What it does: carries a turning ring at any chosen height on a fixed post.

- Post: 16.99 mm in diameter, ground, with no marks allowed.
- Above it: a 17 x 30 x 7 mm ball bearing, flush with the underside of a 60 mm ring. Only the bearing's inner ring, up to 21 mm across, may be touched.
- Thin cables, from 1.2 mm thick, wind round the post and slide over this part. They must not catch, and the turning ring must stand proud of it.
- A magnet, 4 mm across and 2 mm high, sits in its top at 21.5 mm from the axis, and passes under switches in the ring.
- Load: about 30 N downward.
- Free height below the ring: 11.5 mm, down to a yoke that turns round the post and reaches in to 14 mm from its axis.
- Dry indoor use; 4 a year.

A split collar grips all round, so it holds without marking the post. The bore is 17 mm, only 0.01 mm over the post, and one M4 cross screw closes it. The 30 N load is small beside the screw's grip.

The cables decide the outside. At 59 mm the collar stands 0.5 mm inside the turning ring. Its lower edge has a 1.5 mm radius. The slit is 0.8 mm wide, narrower than the thinnest cable, and its mouth is bevelled. The screw's head sits deep in a counterbore behind a flat, and tumbling blunts what is left.

On top, a land 19.5 mm across and 0.5 mm high touches only the bearing's inner ring. The magnet gets a 4.1 mm pocket, 2 mm deep. With its land the collar is 10.5 mm high, which leaves 1 mm over the yoke.

The body is turned from stainless 303, then milled, drilled and slit. The slit runs on past the bore and leaves 13.5 mm of metal as the hinge.

CAD program (build123d, mm):

```python
"""Clamp collar. The leads slide round it: its outline is convex, every edge is blunt, and the slit is narrower than the thinnest lead."""

import math
from build123d import *

YAW = -34
PITCH = {2: 0.4, 2.5: 0.45, 3: 0.5, 4: 0.7, 5: 0.8, 6: 1, 8: 1.25}
CLEAR = {2: 2.2, 2.5: 2.7, 3: 3.4, 4: 4.5, 5: 5.5, 6: 6.6, 8: 9}
LEAD_IN, EDGE = 0.3, 0.5
POINT = 140                                # carbide drills
DISC_D = 60                                # the turning ring
COLUMN_D = 17
COLLAR_H, LAND_D, LAND_H = 10, 19.5, 0.5
COLLAR_D, COLLAR_ROUND = DISC_D - 1, 1.5   # the turning rings stand proud of the collars
COLLAR_TURN, COLLAR_FLAT = 68, 22          # the collar's turn on the post, which here only places the magnet; the screw's flat, from the axis
COLLAR_SLIT, COLLAR_SLIT_END, COLLAR_SCREW_Y, COLLAR_SEAT_X, COLLAR_CBORE, COLLAR_THREAD = 0.8, -16, 14, 10, 7.5, 12
RING_HOLE_ANGLE = 35
LAP_R = 21.5
LAP_ANGLE = 135
LAP_SPREAD = 16
MAGNET_D, MAGNET_H, GLUE_PLAY = 4, 2, 0.1  # the switches' magnet, half a lap from where they stand when the leads hang unwound
MAGNET_ANGLE = YAW + RING_HOLE_ANGLE + LAP_ANGLE + 180 - COLLAR_TURN
*REEDS, MAGNET_AT = [(LAP_R * math.cos(math.radians(a)), LAP_R * math.sin(math.radians(a))) for a in (LAP_ANGLE - LAP_SPREAD / 2, LAP_ANGLE + LAP_SPREAD / 2, MAGNET_ANGLE)]
X = Vector(1, 0, 0)
Z = Vector(0, 0, 1)
BASE = (Align.CENTER, Align.CENTER, Align.MIN)


def block(x, y, z, mode=Mode.ADD):
    """A box between two values on each axis."""
    with Locations((min(x), min(y), min(z))):
        Box(abs(x[1] - x[0]), abs(y[1] - y[0]), abs(z[1] - z[0]), align=Align.MIN, mode=mode)


def both(width):
    return -width / 2, width / 2


def boss(at, along, d, length, mode=Mode.ADD):
    with Locations(Plane(at, z_dir=along)):
        Cylinder(d / 2, length, align=BASE, mode=mode)


def hole(at, along, d, depth):
    boss(at, along, d, depth, Mode.SUBTRACT)


def sink(at, along, d, angle=90):
    """A countersink, a lead-in or a drill's point, d across at its mouth."""
    with Locations(Plane(at, z_dir=along)):
        Cone(d / 2, 0, d / 2 / math.tan(math.radians(angle / 2)), align=BASE, mode=Mode.SUBTRACT)


def drilled(at, along, d, depth):
    hole(at, along, d, depth)
    sink(Vector(at) + along * depth, along, d, POINT)


def core(m):
    """Tap drill of a metric thread."""
    return m - PITCH[m]


def tapped(at, along, m, depth):
    """A blind thread, drilled two pitches deeper."""
    drilled(at, along, core(m), depth + 2 * PITCH[m])
    hole(at, along, m, depth)


def outline(plane, corners):
    """A sketch through corners (u, v) or (u, v, radius)."""
    with BuildSketch(plane) as sketch:
        with BuildLine():
            ends = []
            for before, corner, after in zip(corners[-1:] + corners[:-1], corners, corners[1:] + corners[:1]):
                p, a, b = (Vector(c[:2]) for c in (corner, before, after))
                a, b = (a - p).normalized(), (b - p).normalized()
                cut = corner[2] / math.tan(math.acos(a.dot(b)) / 2) if len(corner) > 2 else 0
                ends.append((p + a * cut, p + b * cut))
                if cut:
                    TangentArc(*ends[-1], tangent=-a)
            for (_, start), (end, _) in zip(ends, ends[1:] + ends[:1]):
                if (end - start).length > 1e-6:
                    Line(start, end)
        make_face()
    return sketch.sketch


def turned(profile):
    """Revolves a profile of (radius, z) about z."""
    revolve(outline(Plane.XZ, profile), Axis.Z)


r, top, mouth = COLLAR_D / 2, COLLAR_H + LAND_H, COLLAR_SLIT / 2 + LEAD_IN
with BuildPart() as collar:
    turned([(COLUMN_D / 2 + LEAD_IN, 0), (r, 0, COLLAR_ROUND), (r, COLLAR_H - EDGE), (r - EDGE, COLLAR_H),
            (LAND_D / 2, COLLAR_H), (LAND_D / 2, top), (COLUMN_D / 2 + LEAD_IN, top), (COLUMN_D / 2, top - LEAD_IN), (COLUMN_D / 2, LEAD_IN)])
    flat = [(COLLAR_FLAT - EDGE, 0), (r, 0), (r, COLLAR_H), (COLLAR_FLAT - EDGE, COLLAR_H), (COLLAR_FLAT, COLLAR_H - EDGE), (COLLAR_FLAT, EDGE)]
    extrude(outline(Plane.XZ, flat), r, both=True, mode=Mode.SUBTRACT)
    screw = Vector(COLLAR_SEAT_X, COLLAR_SCREW_Y, COLLAR_H / 2)
    hole(screw, X, COLLAR_CBORE, r)
    sink((COLLAR_FLAT, screw.Y, screw.Z), -X, COLLAR_CBORE + 2 * LEAD_IN)
    hole(screw, -X, CLEAR[4], COLLAR_SEAT_X)
    tapped(screw - X * COLLAR_SEAT_X, -X, 4, COLLAR_THREAD)
    drilled((*MAGNET_AT, COLLAR_H), -Z, MAGNET_D + GLUE_PLAY, MAGNET_H)
    block(both(COLLAR_SLIT), (COLLAR_SLIT_END, r), (0, top), Mode.SUBTRACT)
    extrude(outline(Plane.XY, [(0, r - mouth), (mouth, r), (-mouth, r)]), top, dir=Z, mode=Mode.SUBTRACT)

result = collar.part
```
